- A wheelchair's backrest is raised by a cross stub that swings round a driven shaft. Design the arm between the two; 300 a year.
- Shaft: solid, 28 mm. Stub: solid, 16 mm, parallel to it at 280 mm. Both are welded to the arm at the middle of their length.
- Catches on the backrest leave 20 mm of width for the arm near the stub.
- With the backrest up, the arm points up. A tie rod then crosses behind the shaft, on the side away from the stub; its near face comes within 16.8 mm of the shaft's axis, in the arm's own plane.
- Load: about 150 N m on the shaft in normal use. If the backrest is blocked, the drive can reach 700 N m.

The blocked drive sets the size. At 700 N m the stub pushes with 2.5 kN, and the moment at the shaft's edge is 2.5 kN x 266 mm = 665 N m. A 12 mm plate of S355, about 41 mm deep there, has a modulus of 3,330 mm³ and sees 200 MPa. Normal use gives less than a quarter of that. The 12 mm also leaves 4 mm to the catches on each side.

The plate tapers from 42 mm deep at the shaft to 26 at the stub, as the moment falls.

The tie rod leaves only 2.8 mm beyond the shaft's own surface, too little for a closed eye. So the plate ends 6 mm behind the shaft's axis, and its 28.2 mm hole is open at the back. The arm still wraps more than half the shaft, and the weld follows that arc. The stub sits in a closed hole of 16.2.

The part in CadQuery (millimetres):

```python
"""Crank arm. Its eye is open at the back, where the tie rod passes."""

import math
import cadquery as cq

ARM_T = 12
STUB_D = 16
CRANK_L = 280
CRANK_SHAFT = 28

BACK_X = -6
BACK_Y = 21
END_R = 13

# The straight sides run from the back corners tangent to the round end.
run = CRANK_L - BACK_X
normal = math.acos(-END_R / math.hypot(run, BACK_Y)) - math.atan2(BACK_Y, run)
tangent_x = CRANK_L + END_R * math.cos(normal)
tangent_y = END_R * math.sin(normal)

result = (
    cq.Workplane("XY")
    .moveTo(BACK_X, -BACK_Y)
    .lineTo(tangent_x, -tangent_y)
    .threePointArc((CRANK_L + END_R, 0), (tangent_x, tangent_y))
    .lineTo(BACK_X, BACK_Y)
    .close()
    .extrude(ARM_T / 2, both=True)
    .faces(">Z")
    .workplane(origin=(0, 0, 0))
    .hole(CRANK_SHAFT + 0.2)
    .faces(">Z")
    .workplane(origin=(CRANK_L, 0, 0))
    .hole(STUB_D + 0.2)
)
```
